A robot's turret must make a whole turn and still end against something solid. A post with a urethane sleeve, 40 mm across, hangs from it on a 192 mm radius. Design the loose piece that the post pushes along a track in the iron base.

- Track: between radii of 171.9 and 212.6 mm, 18 mm deep, inner corners of 6 mm radius.
- Its flat end walls lie 20 mm beyond the lines at 14° either side of its middle.
- The sleeve must come to rest when the post is 2° past the track's middle.
- From the track's floor, the sleeve reaches down to 25 mm and the turret's flat rim runs at 45 mm.

The drive can push with 4,000 N m, which is 20.8 kN at the post. Oil mist gets in. One per robot, 400 a year.

With the piece at 14° and the post at 2°, their centres are 192 × sin 12° = 40 mm apart. The sleeve takes 20 mm of that, so the piece reaches 20 mm from its own centre: 40 mm long. The track is also right for a width of 40 mm, so square bar does.

The bar gets 6 mm rounded corners that match the track's, and while the block stands upright its flat end can meet the end wall fully. That contact is 28 × 18 mm, so 20.8 kN presses at about 41 MPa on average.

The sleeve pushes above the track's wall and tries to tip the block. A height of 44 mm leaves 1 mm under the turret's rim, which stops it at a lean of 1 in 40, or about 1.4°. At full push it therefore bears on the top edge of the end wall, and not on the whole 28 × 18 mm.

On that edge steel and iron yield a little. At about 300 MPa, 20.8 kN needs a band 28 mm long and 2.5 mm high, which at this lean means a dent of about 0.06 mm. C45 is hard enough for that, but block and edge must be looked at after every hard stop.

The track leaves the block only 0.1 mm a side, so the bar is bright-drawn. Such bar has nearly sharp edges, which would reach a radius of 212.9 mm and jam in the track. Its four long edges are therefore milled to the 6 mm radius, and it is sawn to length; the block is then tumbled, and blackened against rust.

CAD program (CadQuery, mm):

```python
"""Stop block."""

import cadquery as cq

BLOCK_SIDE = 40
BLOCK_CORNER = 6
BLOCK_HEIGHT = 44

block = (
    cq.Workplane("XY")
    .rect(BLOCK_SIDE, BLOCK_SIDE)
    .extrude(BLOCK_HEIGHT)
    .edges("|Z")
    .fillet(BLOCK_CORNER)
)

result = block
```
